Rear half of the black collar and shoulder cover on a humanoid's torso. Heights count from the shoulder axis, depths from the vertical plane through it, where the front half meets this one.

- Frame: at each side a plate edge 44 mm up, 112 to 120 mm out. Fixings may enter it from above.
- A lifting eye on each of these plates, 26 mm wide, rises to 69 mm. A 6 mm rope must reach it with the cover on.
- The arms' 55 mm hubs turn on the shoulder axis and pass out through the flanks.
- An arm's cable, 4 mm thick, passes out through each flank, 64 mm below the axis and 6 mm in front of the plane.
- Head: its lower rim, 79 mm across, is 92 mm up. It turns 90 degrees each way and nods 45, about a point 105 mm up. These are the joints' own ranges; the controller narrows them where the head would meet another part.
- The white back panel adjoins below. Its neckline runs from 42 mm out and 27 up, by 68 out and 62 up, to 119 out and 62 up, then down to 127 out and 15 below the axis. Its armhole, seen from the side, runs from 70 mm back and 15 below, by 59 back and 50 below, to 44 back and 80 below, then level forward to the plane.
- Load: handling only.
- Number: 30 a year.

It has to go round a neck, two arm hubs, two arm cables and two lifting eyes that are already in place. That is why the cover is split front and back, and each hole on the parting is shared by both halves. The shape is printed in black PA12 powder, since 30 a year don't carry a mould. Walls are 2 mm on the body and 1.8 mm on the collar.

Two M3 screws, 116 mm out and 27 mm back, hold this half to the plate edges. Their bosses are open from above, so a key reaches them while the robot stands.

The eyes lie sunk in openings 30 mm square. These leave 8 mm on the narrower side of the plate, enough for a 6 mm rope. The hub holes are 58 mm, 1.5 mm clear all round. The cables' holes are 16 mm, 6 mm clear all round.

The collar ends level, 77 mm up. At 45 degrees of nod the head's underside passes at least 84 mm up over this rim, whichever way the head faces, and so clears it by 7 mm. In return the neck shows in a gap of 15 mm under the head.

A rim 92 mm up at the flanks, with a dip only at the nape, would clear the head only while it faces forward. Turned 90 degrees, the head would meet the flank at about 30 degrees of nod, and at 45 it would run 7 to 10 mm into it. The front half's designer is asked for the same level rim, 77 mm up, as a head turned aside nods over both halves. Until that half has it, its flanks still stand 92 mm up. The controller must then hold the nod to 25 degrees while the head is turned aside, and this limit must be set before the head moves with the cover on.

The part in build123d (millimetres):

```python
"""Mantle back. Heights (z) count from the floor, with the shoulder axis at 1330; y points to the robot's back."""

import functools
import math
from typing import NamedTuple
from build123d import *

SHOULDER_Z = 1330
WALL, BODY_WALL, SEAM = 1.8, 2, 0.5
CHEST_ROWS = ((958, -56, 56, -58, 72, 3), (985, -86, 86, -80, 84, 3), (1028, -122, 122, -100, 96, 3),
              (1130, -139, 139, -110, 102, 3), (1230, -150, 150, -114, 104, 3), (1290, -147, 147, -112, 101, 3.1),
              (1350, -141, 141, -94, 88, 3.2), (1385, -135, 135, -68, 66, 3.2), (1402, -122, 122, -42, 42, 3.2))
COLLAR_ROWS = ((1345, -88, 88, -72, 72, 2.6), (1385, -76, 76, -60, 60, 2.4), (1405, -61, 61, -53, 53, 2.2), (1422, -46, 46, -48, 48, 2))
X, Y, Z = Vector(1, 0, 0), Vector(0, 1, 0), Vector(0, 0, 1)
CUT, KEEP = Mode.SUBTRACT, Mode.INTERSECT


def at_x(x):
    """Sketch plane with (y, z) as its axes; it extrudes toward +x."""
    return Plane.YZ.offset(x)


def at_y(y):
    """Sketch plane with (x, z) as its axes; it extrudes toward -y."""
    return Plane.XZ.offset(-y)


def at_z(z):
    return Plane.XY.offset(z)


def spot(origin, z_dir=Z, x_dir=None):
    return Plane(origin=origin, z_dir=z_dir, x_dir=x_dir).location


def polar(radius, angle):
    return radius * math.cos(math.radians(angle)), radius * math.sin(math.radians(angle))


def block(xs, ys, zs):
    return Solid.make_box(xs[1] - xs[0], ys[1] - ys[0], zs[1] - zs[0], Plane((xs[0], ys[0], zs[0])))


def rod(d, start, way, length):
    return Solid.make_cylinder(d / 2, length, Plane(origin=start, z_dir=way))


def outline(*points, radius=0, mode=Mode.ADD):
    """A polygon in the open sketch, with rounded corners if a radius is given."""
    area = sum(a[0] * b[1] - a[1] * b[0] for a, b in zip(points, points[1:] + points[:1]))
    face = Face(Wire.make_polygon(points if area > 0 else points[::-1]))
    add(face.fillet_2d(radius, face.vertices()) if radius else face, mode=mode)


def both_sides(*points):
    """An outline that is symmetric about its upright axis, from its right half."""
    return (*points, *((-u, v) for u, v in points[::-1] if u))


def half_section(points):
    """The sketch of a round piece, from (radius, z) corners."""
    with BuildSketch(Plane.XZ) as sketch:
        outline(*points)
    return sketch.sketch


def section(z, x0, x1, y0, y1, n):
    """A closed superellipse at height z."""
    points = []
    for k in range(24):
        c, s = polar(1, 37.5 + 15 * k)
        r = (abs(c) ** n + abs(s) ** n) ** (-1 / n)
        points.append(Vector((x0 + x1 + (x1 - x0) * r * c) / 2, (y0 + y1 + (y1 - y0) * r * s) / 2, z))
    return Wire([Edge.make_spline(points, periodic=True, parameters=list(range(25)))])


def even(rows, count=14):
    """Rows at even steps, on curves that pass through the given ones and never overshoot them."""
    steps = [math.hypot(b[0] - a[0], max(abs(v - u) for u, v in zip(a[1:5], b[1:5]))) for a, b in zip(rows, rows[1:])]
    rates = [[(v - u) / h for u, v in zip(a, b)] for a, b, h in zip(rows, rows[1:], steps)]
    slopes = [rates[0], *([2 * p * q / (p + q) if p * q > 0 else 0 for p, q in zip(a, b)] for a, b in zip(rates, rates[1:])), rates[-1]]
    out = []
    for i in range(count):
        s, k = i * sum(steps) / (count - 1), 0
        while k < len(steps) - 1 and s > steps[k]:
            s, k = s - steps[k], k + 1
        t, h = s / steps[k], steps[k]
        out.append([(1 + 2 * t) * (1 - t) ** 2 * a + t * (1 - t) ** 2 * h * p + t * t * (3 - 2 * t) * b + t * t * (t - 1) * h * q
                    for a, b, p, q in zip(rows[k], rows[k + 1], slopes[k], slopes[k + 1])])
    return out


@functools.cache
def skin(rows, wall=0.0, closed_top=False):
    """A smooth solid through the rows; with a wall, the room inside it, which runs past its open ends."""
    rows = even(rows)
    if wall:
        near = [(rows[max(k - 1, 0)], rows[min(k + 1, len(rows) - 1)]) for k in range(len(rows))]
        rows = [[r[0], *(r[i] + wall * math.hypot(1, (b[i] - a[i]) / (b[0] - a[0])) * (1 if i % 2 else -1) for i in range(1, 5)), r[5]]
                for r, (a, b) in zip(rows, near)]
        rows[0][0] -= 0.2
        rows[-1][0] += 0.2
    solid = Solid.make_loft([section(*r) for r in rows])
    return solid.cut(block((-300, 300), (-300, 300), (rows[-1][0] - wall - 0.2, 2000))) if closed_top else solid


def disc(d, centre=(0, 0), mode=Mode.ADD):
    with Locations(centre):
        Circle(d / 2, mode=mode)


def prism(plane, depth, *points, radius=0):
    with BuildPart() as tool:
        with BuildSketch(plane):
            outline(*points, radius=radius)
        extrude(amount=depth)
    return tool.part


@functools.cache
def turned(*points):
    with BuildPart() as piece:
        revolve(half_section(points), Axis.Z)
    return piece.part


def cut_at(tool, points, way=Z):
    add([spot(p, way) * tool for p in points], mode=CUT)


CLEARANCE = {2: 2.2, 2.2: 2.6, 2.5: 2.7, 2.9: 3.4, 3: 3.4, 4: 4.5, 5: 5.5, 6: 6.6}
CAP, SUNK, BUTTON, TAPPING = "ISO4762", "ISO10642", "ISO7380", "TAPPING"
HEADS = {(CAP, 2): (3.8, 2), (CAP, 2.5): (4.5, 2.5), (CAP, 3): (5.5, 3), (CAP, 4): (7, 4), (CAP, 5): (8.5, 5),
         (SUNK, 3): (6.72, 1.86), (SUNK, 4): (8.96, 2.48), (SUNK, 5): (11.2, 3.1), (BUTTON, 3): (5.7, 1.65), (BUTTON, 4): (7.6, 2.2),
         (TAPPING, 2.2): (4.2, 1.8), (TAPPING, 2.9): (5.5, 2.4)}


class Screws(NamedTuple):
    """A pattern of screws: where their heads bear, the way they point, and the thickness that they clamp."""
    kind: str
    m: float
    length: float
    points: list
    way: Vector
    grip: float

    def moved(self, place):
        return self._replace(points=[(place * Pos(p)).position for p in self.points], way=(place * Pos(self.way)).position - place.position)


def clearance_holes(screws, recess=0.0, series=CLEARANCE):
    """Through holes, countersunk where the screws are, and counterbored so far above the heads."""
    r, head = series[screws.m] / 2, HEADS[screws.kind, screws.m][0] / 2
    top = [(0, 0), (head, 0), (r, head - r)] if screws.kind == SUNK else [(0, 0), (r, 0)]
    if recess:
        top = [(0, -recess), (head + 0.3, -recess), (head + 0.3, 0), (r, 0)]
    cut_at(turned(*top, (r, screws.grip), (0, screws.grip)), screws.points, screws.way)


def posts(screws, d, behind=0.0, ahead=0.0):
    """Bosses round the screws, behind and ahead of the face where the two pieces meet."""
    return [rod(d, Vector(p) + screws.way * (screws.grip - behind), screws.way, behind + ahead) for p in screws.points]


class Interface(NamedTuple):
    """What a drive shows to its two links."""
    spigot: float  # pilot of the housing
    carrier: float  # pilot of the output, and bore of the output bearing
    hub: float  # outside of the link's hub
    bearing: float  # outside of the output bearing
    circle: float  # output screws
    count: int
    m: float


WIDE_FACE = Interface(64, 50, 55, 66, 36, 6, 5)
THICK_PLATE = 8
MOUNT_X = 112
MOUNT_HALF = 44
MANTLE_SCREWS = Screws(BUTTON, 3, 8, [(s * (MOUNT_X + THICK_PLATE / 2), y, SHOULDER_Z + MOUNT_HALF + 3) for s in (1, -1) for y in (-27, 27)], -Z, 3)
LIFT_EYE = 26
PANEL_Y, PANEL_Z, PANEL_PITCH = 92, 1305, 42
ARMPIT_HOLE = (-6, 1266)
ARMPIT_Z = 1250
ARMHOLE_Z = 1315
NECKLINE = ((42, 1357), (68, 1392), (119, 1392), (127, ARMHOLE_Z), (170, ARMHOLE_Z), (170, 1450))
COLLAR_TOP = 1407  # level, so that the head can nod whichever way it faces
ARMHOLE = (((-79, ARMHOLE_Z), (-70, 1280), (-54, ARMPIT_Z)), ((44, ARMPIT_Z), (59, 1280), (70, ARMHOLE_Z)))
BETWEEN_FLANKS = ((72, 1005), (110, 1200), (110, 1400))  # seen from the front; the white panels' bosses lie here
CHEST_FACETS = ((-75, 950), (-102, 1253), (-105, 1263), (-103, 1284), (-62, 1410))
ARCH, ARCH_BEVEL, ARCH_DEPTH = ((76, 56), (87, 182), (54, 248)), 11, 4
SCOOP, SCOOP_FOOT, SCOOP_WAY = ((27, 0), (33, 150)), Vector(129, -39, 1050), Vector(1, -0.14, -0.18)  # a hollow in each flank, which runs out upward


def front_view(corners, grow=0.0, plane=at_y(150), radius=0):
    with BuildSketch(plane) as view:
        outline(*both_sides(*corners), radius=radius)
        if grow:
            offset(amount=grow, kind=Kind.INTERSECTION)
    return view.sketch.face()


def zone(corners, grow=0.0):
    return Solid.extrude(front_view(corners, grow), -300 * Y)


def flank_zone(runs, grow=0.0):
    """Both flanks within a side view, whose smooth runs are joined by straight lines."""
    with BuildSketch(at_x(-170)) as view:
        with BuildLine():
            for run, following in zip(runs, runs[1:] + runs[:1]):
                (Spline if len(run) > 2 else Line)(*run)
                Line(run[-1], following[0])
        make_face()
        if grow:
            offset(amount=grow)
    return Solid.extrude(view.sketch.face(), 340 * X).cut(zone(BETWEEN_FLANKS))


def hollow(corners, origin, way, depth, wall, radius):
    """A bevelled dent in the skin; with a wall, the bulge that it makes inside."""
    face = Plane(origin=origin, x_dir=Z.cross(way), z_dir=way).offset(-wall)
    return Solid.make_loft([front_view(corners, wall / 2 - ARCH_BEVEL * k, face.offset(-depth * k), radius).outer_wire() for k in (-0.1, 1)], ruled=True)


@functools.cache
def chest_form(wall):
    """The chest with its facets, the sunken arch over the belly and the scoops in its flanks; with a wall, the room inside."""
    (y0, z0), (y1, z1) = CHEST_FACETS[:2]
    arch = hollow(ARCH, (0, y0, z0), Vector(0, z0 - z1, y1 - y0), ARCH_DEPTH, wall, 26)
    scoop = hollow(SCOOP, SCOOP_FOOT, SCOOP_WAY, 2 * ARCH_DEPTH, wall, 20)
    facets = prism(at_x(-160), 320, *((y + wall, z) for y, z in CHEST_FACETS), (-150, 1410), (-150, 950))
    wide, high = PANEL_PITCH + 20 + wall, 22 + wall
    panel = prism(at_y(PANEL_Y - wall), -30, *both_sides((wide, PANEL_Z - high), (wide, PANEL_Z + high)), radius=12)
    return skin(CHEST_ROWS, wall, bool(wall)).cut(facets).cut(arch, panel, scoop, scoop.mirror(Plane.YZ))


@functools.cache
def mantle_shell():
    """Collar, shoulder tops and armhole panels; its halves close round neck, shoulders and the arms' cables."""
    with BuildPart() as mantle:
        add(chest_form(0))
        add(skin(COLLAR_ROWS))
        add(chest_form(BODY_WALL).cut(*posts(MANTLE_SCREWS, 10, behind=40)), mode=CUT)
        add(skin(COLLAR_ROWS, WALL), mode=CUT)
        add(zone(NECKLINE) + flank_zone(ARMHOLE), mode=KEEP)
        add(block((-70, 70), (-70, 70), (COLLAR_TOP, 1440)), mode=CUT)
        add(posts(MANTLE_SCREWS, 10, behind=20))
        with BuildSketch(at_x(-170)):
            disc(WIDE_FACE.hub + 3, (0, SHOULDER_Z))
            disc(16, ARMPIT_HOLE)
        extrude(amount=340, mode=CUT)
        with BuildSketch(at_z(SHOULDER_Z + MOUNT_HALF)), GridLocations(2 * MOUNT_X + 2, 0, 2, 1):
            RectangleRounded(30, LIFT_EYE + 4, 6)  # the lifting eyes lie sunk in these openings
        extrude(amount=40, mode=CUT)
        clearance_holes(MANTLE_SCREWS, recess=40)
    return mantle.part


whole = mantle_shell()
way = Y

with BuildPart() as piece:
    add(whole)
    split(bisect_by=Plane(origin=way * SEAM / 10, z_dir=way))

result = piece.part
```
